This gasket seals a cell hatch at the back of a bar robot against a hose jet, 200 a year. It lies between two flat metal faces: a painted aluminium plate below and a steel cover above, 5 mm thick and 69 × 41 mm with 5 mm corners.

The plate's window is a cross made of a 60 × 21 mm rectangle with 4 mm corners and a 28 × 32 mm one with 5 mm corners, both centred under the cover, and must stay open for the cell and for fingertips. Four M3 screws on a 60 × 31 rectangle pull the cover down.

The hatch is opened whenever the cell is changed, so the gasket must come away whole and seal again.

Two stiff metal faces can press a solid rubber, which stands reopening better than foam does. I choose NBR, 1 mm thick, to be squeezed to about 0.85 mm. That is enough to fill the paint's unevenness, and the four small screws can manage it.

The outline follows the cover, and the window follows the plate's cross, so the land is 4.5 mm wide at its narrowest straight parts. A plain 60 × 32 mm window would be easier to cut, but its corners would run into the screw holes.

The 3.4 mm holes let the screws hold the gasket in place while the cover goes on. It is laser cut from sheet, which needs no die for 200 pieces a year.

The model, in build123d:

```python
"""Battery gasket."""

from collections import namedtuple
from build123d import *

CLEAR = {3: 3.4, 4: 4.5, 5: 5.5}
SINK = {3: 6, 4: 8, 5: 9.5}
GASKET_T = 1
CELL_WINDOW, CELL_GRIP = (60, 21), (28, 32)  # the holder stands in this window of the connector plate, with room for two fingertips
BATTERY_COVER = (69, 41)
BATTERY_COVER_SCREWS = (60, 31)


def level(z):
    """A face at z that looks up."""
    return Pos(0, 0, z)


def corners(wide, high, at=(0, 0)):
    return [(at[0] + u * wide / 2, at[1] + v * high / 2) for u, v in ((1, 1), (-1, 1), (-1, -1), (1, -1))]


Holes = namedtuple("Holes", "face spots d depth kind blind sink pitch", defaults=("drill", False, None, None))


def clear(face, spots, m, depth, sunk=0):
    return Holes(face, spots, CLEAR[m], depth, sink=(SINK[m], sunk) if sunk else None)


def pilot(holes):
    """Diameter and depth of the drill that goes before a tap or reamer."""
    if holes.kind == "tap":
        return round(holes.d - holes.pitch, 2), holes.depth + 3 * holes.pitch
    return (round(holes.d - 0.2, 1), holes.depth + 1) if holes.kind == "ream" else (holes.d, holes.depth)


def outline(points, plane=Plane.XY):
    """A face through points; a third number rounds that corner, or chamfers it if it is negative."""
    with BuildSketch(plane) as sketch:
        Polygon(*[p[:2] for p in points], align=None)
        for u, v, size in (p for p in points if len(p) == 3):
            corner = sketch.vertices().sort_by_distance((u, v, 0))[0]
            fillet(corner, size) if size > 0 else chamfer(corner, -size)
    return sketch.sketch


def oblong(wide, high, r=None):
    """A rectangle with round corners, or with round ends."""
    with BuildSketch() as sketch:
        RectangleRounded(wide, high, r) if r else SlotOverall(wide, high)
    return sketch.sketch


def spin(profile, at=Location(), mode=Mode.ADD):
    """Revolves a profile of (radius, z) about the z of a frame."""
    revolve(at * outline(profile, Plane.XZ), Axis(at.position, at.z_axis.direction), mode=mode)


def prism(sketch, z0, z1, at=Location(), mode=Mode.ADD):
    """Extrudes a sketch from z0 to z1 of a frame."""
    extrude(at * level(z0) * sketch, amount=z1 - z0, dir=at.z_axis.direction, mode=mode)


def pocket(sketch, z0, z1, at=Location()):
    prism(sketch, z0, z1, at, Mode.SUBTRACT)


def drill(*patterns):
    """Cuts patterns of holes into the part that is being built."""
    for holes in patterns:
        r, (core, deep) = holes.d / 2, pilot(holes)
        mouth = [(0, holes.sink[1]), (holes.sink[0] / 2, holes.sink[1]), (holes.sink[0] / 2, 0)] if holes.sink else [(0, 0)]
        floor = [(core / 2, -holes.depth), (core / 2, -deep), (0, -deep - 0.18 * core)] if holes.blind else [(0, -holes.depth)]
        with BuildPart(mode=Mode.PRIVATE) as bit:
            spin([*mouth, (r, 0), (r, -holes.depth), *floor])
        add([holes.face * Pos(x, y) * bit.part for x, y in holes.spots], mode=Mode.SUBTRACT)


def flat_piece(sketch, thickness, *patterns, window=None):
    with BuildPart() as piece:
        prism(sketch, 0, thickness)
        if window:
            pocket(window, 0, thickness)
        drill(*patterns)
    return piece.part


def cell_window():
    with BuildSketch() as window:
        RectangleRounded(*CELL_WINDOW, 4)
        RectangleRounded(*CELL_GRIP, 5)
    return window.sketch


sketch = oblong(*BATTERY_COVER, 5)
window = cell_window()
spots = corners(*BATTERY_COVER_SCREWS)
m = 3

result = flat_piece(sketch, GASKET_T, clear(level(GASKET_T), spots, m, GASKET_T), window=window)
```
